- A tie-off point on the arm that holds a laboratory robot's pipette. A cord up to 2 mm thick is threaded through it and pulled with up to 10 N, in any direction.
- Datum: the arm's top face, at the post's axis.
- The arm is aluminium, 10 mm thick here, with an M4 thread right through.
- A raised boss, 5 mm high, begins 6.5 mm from the axis.
- The cord should pass 15 to 20 mm above the arm, clear of the boss.
- Nothing may stand out below the arm.
- Wiped with disinfectant, splashed with salt buffer.
- Yearly need: 60.

Buffer and disinfectant speak for stainless steel, and 303 turns and threads well. The post is one turned piece, so its thread in the arm is the only joint that could work loose. A cord pulled sideways at the eye's mouth turns it with about 10 x 3.5 = 35 N mm. The thread therefore gets medium thread lock, and the post is tightened to 0.5 N m with a steel pin through the eye.

The body is 7 mm in diameter, which leaves 3 mm to the boss and gives a shoulder that seats on the arm. It is 22 mm high. The eye is 2.5 mm wide and lies at 18 mm, drilled across in a jig, so a 2 mm cord passes freely.

The stud below is 10 mm long and ends flush with the arm's underside. Its first 2 mm are relieved to 3 mm, so the M4 thread runs out before the shoulder and the shoulder seats fully. That neck is the weakest section. If the shoulder gave no support at all, 10 N at 20 mm would bend it with 200 / 2.65 = 75 MPa, well below what 303 bears.

The part in CadQuery (millimetres):

```python
"""Clamp post."""

import cadquery as cq

LEAD_IN, RELIEF = 0.5, 2
ARM_Z = (-9, 1)
CLAMP_POST = (7, 22)
CLAMP_POST_EYE = 18

d, high = CLAMP_POST
post = (
    cq.Workplane("XY")
    .circle(d / 2)
    .extrude(high)
    .edges(">Z")
    .chamfer(LEAD_IN)
    .faces("<Z")
    .workplane()
    .circle(3 / 2)
    .extrude(RELIEF)
    .faces("<Z")
    .workplane()
    .circle(4 / 2)
    .extrude(ARM_Z[1] - ARM_Z[0] - RELIEF)
    .edges("<Z")
    .chamfer(LEAD_IN)
)
eye = cq.Workplane("YZ", origin=(0, 0, CLAMP_POST_EYE)).circle(2.5 / 2).extrude(d, both=True)

result = post.cut(eye)
```
